- **Purpose:** carries a small safety lidar in a corner of a robot's base. The lidar's scan must stay level.
- **Datum:** the lidar's axis, and its foot plane 140 mm above the ground.
- **Lidar:** 0.18 kg, foot 56 mm across. Two ears take M3 screws, at 25 mm outward with 25 mm inboard along the robot, and the reverse. Ears are 3 mm thick.
- **Support:** a vertical steel chassis wall, 33 mm inboard of the axis, running fore and aft.
- **Obstacle:** a lamp board stands across the corner at 45 degrees, its back 45 mm from the axis, at the same height.
- **Surroundings:** indoors, jolts from door sills.
- **Quantity:** 2,000 a year.

With 0.18 kg to carry, stiffness and a flat seat matter more than strength. I take 3 mm S235, laser-cut, with two tapped M3 holes. An M3 × 6 screw through a 3 mm ear then fills the plate's whole thickness.

The plate starts as a 66 mm square round the axis, so one full side lies on the chassis wall and is welded there. That long weld keeps the seat from tilting.

A full square would reach 33 × √2 = 47 mm into the corner and hit the lamp board at 45. So the outer corner is cut off at 45 degrees, 23 mm from the axis. The cut runs parallel to the line of the two ears, and both keep metal round their threads. The lidar's round foot overhangs the cut by about 5 mm, where it needs no support.

CAD program (CadQuery, mm):

```python
"""Lidar shelf."""

import cadquery as cq

SIDES = (1, -1)
LIDAR_X = 166
LIDAR_EAR = 25
WEB_T = 5
WEB_X = 128
WEB_OUT = WEB_X + WEB_T
BRACKET_T = 3

LIDAR_EARS = [(s * LIDAR_EAR, -s * LIDAR_EAR) for s in SIDES]

near = WEB_OUT - LIDAR_X
shelf = (
    cq.Workplane("XY")
    .polyline([(near, near), (-near, near), (-near, 0), (0, -near), (near, -near)])
    .close()
    .extrude(-BRACKET_T)
    .pushPoints(LIDAR_EARS)
    .hole(3)
)

result = shelf
```
